Design the beam that joins two neighbouring hip blocks of a walking robot and carries a board stack and a battery pack on its flat top, 20 mm above the blocks' feet; two are needed a year. The blocks' faces are 355 mm apart, and each has a 16.7 mm square spigot, 25 mm long, with M4 threads 7 and 19 mm from its face, open downward. Measured from the rear face, the stack is held by M3 bolts on the centreline at 40 and 120 mm, and the pack by pairs of M3 bolts at 217 and 313 mm, 5 mm either side of the centreline; in the worst stance a hip 20 mm beyond either end pushes up with 64 N while the other end is held, and twist reaches 7 N m.

Bending and twist together call for a closed section. Square 6061 tube, 20 x 20 x 1.5 mm, gives a flat seat on top and a 17 mm bore, which leaves 0.3 mm over the spigots for epoxy. The glue carries the twist: 7 N m over four faces of 25 x 16.7 mm is 0.5 MPa. Two M4 screws at each end, through 4.5 mm holes in the lower wall, hold the joint while it sets.

A plain bolt through both walls would squeeze the tube. So the upper wall has 3.4 mm holes and the lower wall 6.5 mm ones, which let a 6 mm sleeve pass and bear on the upper wall alone. The pack's forward pair of holes is the weakest place: about 340 mm³ of section modulus is left, and 64 N x 333 mm gives 63 MPa, low for 6061-T6.

The tube is sawn to 355 mm, drilled in a jig and anodised black.

The part in FreeCAD (millimetres):

```python
"""Spine tube."""

import FreeCAD as App
import Part
from FreeCAD import Vector

HIP_SPACING = 395
CLEAR = {3: 3.4, 4: 4.5}
HEAD_WAY = {3: 6.5, 4: 7.5}
BOX = 40
OUTSIDE = BOX / 2
SPINE, SPINE_WALL = 20, 1.5
SPINE_LENGTH = HIP_SPACING - BOX
SPIGOT_SCREWS = (27, 39)
STACK_AT = 100
STACK_BOLTS = (-40, 40)
PACK_AT = 285
CELL = 70.5
CELL_PAD_FITTED = 1
HOLDER_T = 7
HOLDER_POCKET = 4.25
HOLDER_AT = CELL / 2 + CELL_PAD_FITTED - HOLDER_POCKET + HOLDER_T
PACK_SPACER = 20
FRAME_AT = HOLDER_AT + PACK_SPACER
FRAME_BOLT_AT = 11
FRAME_BOLT_Y = 5


def boss(d, z0, z1, locations):
    """A round from z0 to z1 at each of the locations."""
    return [Part.makeCylinder(d / 2, abs(z1 - z0), Vector(x, y, min(z0, z1))) for x, y in locations]


def bore(shape, d, z0, z1, locations):
    return shape.cut(boss(d, z0, z1, locations))


def square_bar(width, height, length, x=0):
    return Part.makeBox(length, width, height, Vector(x, -width / 2, -height / 2))


def spine_bolts():
    """Where the stack and the pack are bolted, counted from the hips behind them."""
    frames = [(PACK_AT + end * (FRAME_AT - FRAME_BOLT_AT), side * FRAME_BOLT_Y) for end in (-1, 1) for side in (-1, 1)]
    return [(STACK_AT + x, 0) for x in STACK_BOLTS], frames


def spine_screws():
    return [*SPIGOT_SCREWS, *[HIP_SPACING - x for x in SPIGOT_SCREWS]]


inside = SPINE - 2 * SPINE_WALL
tube = square_bar(SPINE, SPINE, SPINE_LENGTH, OUTSIDE)
tube = tube.cut(square_bar(inside, inside, SPINE_LENGTH, OUTSIDE))
tube = bore(tube, CLEAR[4], -SPINE, 0, [(x, 0) for x in spine_screws()])
for bolts in spine_bolts():
    tube = bore(tube, CLEAR[3], 0, SPINE, bolts)
    tube = bore(tube, HEAD_WAY[3], -SPINE, 0, bolts)  # a sleeve carries the nut's load to the upper wall

result = tube
Part.show(result)
```
